- Closes the undriven end of a linear slide's steel rail and carries the screw's floating bearing.
- Datum: rail end face x = 0 (the plate lies at negative x), machine plate z = 0, centreline y = 0.
- Bearing 17 outside, 6 wide, from x = 0 to −6, axis at z = 20. Behind it an 11 mm snap ring, and the shaft's end at x = −7.9.
- Rail: M3 threads at (±20, 6.5), for M3 × 10 socket screws; 2.5 mm dowels, 3.5 proud, at (±13, 3.9). The screw centres the plate before it is tightened, which takes 0.1 mm of play on the dowels.
- Two rubber stops at (±14.6, 14.5), stems 3.9 × 2.9; together they push with 540 N.
- Cover: two M3 at x = −4.5, y = ±7.5, on a face at z = 37.5. Sensor channel: M3 at x = −4.5, z = 20, on the side face at y = −24.3.
- At most 12 mm thick. Indoors, some dust. 1,500 a year.

The loads are light, so the plate is 6061-T6, milled and anodised. Bearing seat, outline and dowel holes come from one set-up, which keeps them in line.

The thickness of 9 follows from the shaft: the snap ring's room is 8.2 deep, and the remaining 0.8 closes the end against dust. The seat is 6.5 deep for a 6 mm bearing, so the bearing can float. Dowel holes of 2.6 give the 0.1 of play.

Corner notches leave ears 4 thick. An M3 × 10 then enters the rail by 6, and its head stays inside the plate's outline. The stops push 13.5 mm above the plate's lower edge and the screws hold 5.5 above it, so each screw sees 540 × 13.5 / 5.5 / 2 = 663 N, or 132 MPa. The stop holes are 3.5 wide and grip the thicker rubber stems. The side threads are repeated on the other flank, with spare M3 for accessories.

CAD program (build123d, mm):

```python
"""End plate."""

from functools import cache
from math import radians, tan
from build123d import *

PITCH = {2: 0.4, 2.5: 0.45, 3: 0.5, 4: 0.7}
CLEAR = {2: 2.4, 2.5: 2.9, 3: 3.4, 4: 4.5}
DRILL_POINT = 140
REAM_STOCK, REAM_SHORT = 0.2, 0.5  # on the diameter, and from the drilled depth
LEAD_IN = 0.5
RAIL_W = 48.6
AXIS_Z = 20
OUTER_SCREW, INNER_SCREW = (20, 6.5), (13, 3.9)  # y, z of the M3 in the rail's ends; the inner pair is at the motor end only
DOWEL_D, DOWEL_L, DOWEL_IN, DOWEL_PLAY = 2.5, 8, 4.5, 0.1  # pressed into the rail's ends; they place each support, and leave it the room to centre on the nut's axis
FAR_DOWEL = INNER_SCREW
BREAK = 0.3  # lead-in of small holes and short pilots
SUPPORT_Z, SUPPORT_TOP, CORNER = 1, 37.5, 1
END_PLATE_T, END_EAR, END_NOTCH_R = 9, 4, 4
FAR_BEARING = (6, 17, 6)  # 606ZZ
FAR_SEAT, CLIP_ROOM_D, CLIP_ROOM_L = 6.5, 13, 8.2  # deeper than the bearing sits, so that it floats
FIXING_X, FIXING_TAP = 4.5, 6.6  # M3 for the cover and the sensor rail, from the rail's ends
SPARE_END_Z = 26
SPARE_TAP = 5
STOPPER_Y = 14.6
STOPPER_Z = 14.5
STEM_D = 3.5
STEM_L = 3.5
COVER_HOLE_Y = 7.5


def outline(points):
    """A face through corners (u, v), or (u, v, radius) where a corner is rounded."""
    face = Face(Wire.make_polygon([(p[0], p[1], 0) for p in points]))
    for u, v, radius in (p for p in points if len(p) == 3):
        face = face.fillet_2d(radius, [face.vertices().sort_by_distance((u, v, 0))[0]])
    return face if face.normal_at().Z > 0 else -face


def both_sides(half):
    """The corners of a section that is symmetric about u = 0, from those of its right half."""
    return half + [(-p[0], *p[1:]) for p in reversed(half)]


def facing(point, way):
    """A place at point whose z axis points along way."""
    return Plane(point, z_dir=way).location


def turned(profile):
    """A solid of revolution about z from corners (radius, z)."""
    with BuildPart() as part:
        with BuildSketch(Plane.XZ):
            add(outline(profile))
        revolve(axis=Axis.Z)
    return part.part


def drill_depth(d, depth):
    """How deep the core hole of a blind thread goes at its full diameter."""
    return depth + 2 * PITCH[d]


@cache
def tapped_hole(d, depth, drilled=None):
    """What drill and tap take out below z = 0."""
    core, end = (d - PITCH[d]) / 2, drilled or drill_depth(d, depth)
    return turned([(0, 0), (d / 2, 0), (d / 2, -depth), (core, -depth), (core, -end), (0, -end - core / tan(radians(DRILL_POINT / 2)))])


@cache
def seat(d, depth, edge=LEAD_IN):
    """A bore below z = 0 with its lead-in."""
    return turned([(0, 0), (d / 2 + edge, 0), (d / 2, -edge), (d / 2, -depth), (0, -depth)])


def ream_depth(depth):
    """How deep the hole for a pin that goes in by depth is drilled."""
    return depth + 1


@cache
def pin_hole(d, depth):
    """What drill and reamer take out below z = 0 for a pin that goes in by depth."""
    core, end = (d - REAM_STOCK) / 2, ream_depth(depth)
    return turned([(0, 0), (d / 2 + BREAK, 0), (d / 2, -BREAK), (d / 2, REAM_SHORT - end), (core, REAM_SHORT - end), (core, -end),
                   (0, -end - core / tan(radians(DRILL_POINT / 2)))])


def pair(y, z):
    return [(-y, z), (y, z)]


def along_x(x):
    """Lays a turned piece on the screw's axis: its z along x, its x along y."""
    return Plane((x, 0, AXIS_Z), x_dir=(0, 1, 0), z_dir=(1, 0, 0)).location


def chamfered_box(width, low, high):
    half = width / 2
    return both_sides([(half - CORNER, low), (half, low + CORNER), (half, high - CORNER), (half - CORNER, high)])


def support_threads(x, spare):
    """Places of the M3 for cover and sensor rail at x, and of the spare ones at (x, z)."""
    sides = lambda x, z: [facing((x, side * RAIL_W / 2, z), (0, side, 0)) for side in (-1, 1)]
    return [Pos(x, y, z) for y, z in pair(COVER_HOLE_Y, SUPPORT_TOP)] + sides(x, AXIS_Z), [place for x, z in spare for place in sides(x, z)]


fixing, spare = support_threads(-FIXING_X, [(-FIXING_X, SPARE_END_Z)])
with BuildPart() as plate:
    with BuildSketch(Plane.YZ):
        add(outline(chamfered_box(RAIL_W, SUPPORT_Z, SUPPORT_TOP)))
    extrude(amount=-END_PLATE_T)
    chamfer(plate.faces().sort_by(Axis.X)[0].edges(), LEAD_IN)
    # Corner notches for the screw heads
    with BuildSketch(Plane.YZ.offset(-END_EAR)):
        with Locations(*pair(OUTER_SCREW[0] + END_NOTCH_R, OUTER_SCREW[1] - END_NOTCH_R)):
            RectangleRounded(4 * END_NOTCH_R, 4 * END_NOTCH_R, END_NOTCH_R)
    extrude(amount=-END_PLATE_T, mode=Mode.SUBTRACT)
    with Locations(*[facing((0, y, z), (1, 0, 0)) for y, z in pair(*OUTER_SCREW)]):
        Hole(CLEAR[3] / 2, END_EAR)
    with Locations(along_x(0)):
        add(seat(FAR_BEARING[1], FAR_SEAT), mode=Mode.SUBTRACT)
        Hole(CLIP_ROOM_D / 2, CLIP_ROOM_L)
    with Locations(*[facing((0, y, z), (1, 0, 0)) for y, z in pair(STOPPER_Y, STOPPER_Z)]):
        add(seat(STEM_D, STEM_L), mode=Mode.SUBTRACT)
    with Locations(*[facing((0, y, z), (1, 0, 0)) for y, z in pair(*FAR_DOWEL)]):
        add(pin_hole(DOWEL_D + DOWEL_PLAY, DOWEL_L - DOWEL_IN), mode=Mode.SUBTRACT)
    with Locations(*fixing):
        add(tapped_hole(3, FIXING_TAP), mode=Mode.SUBTRACT)
    with Locations(*spare):
        add(tapped_hole(3, SPARE_TAP), mode=Mode.SUBTRACT)

result = plate.part
```
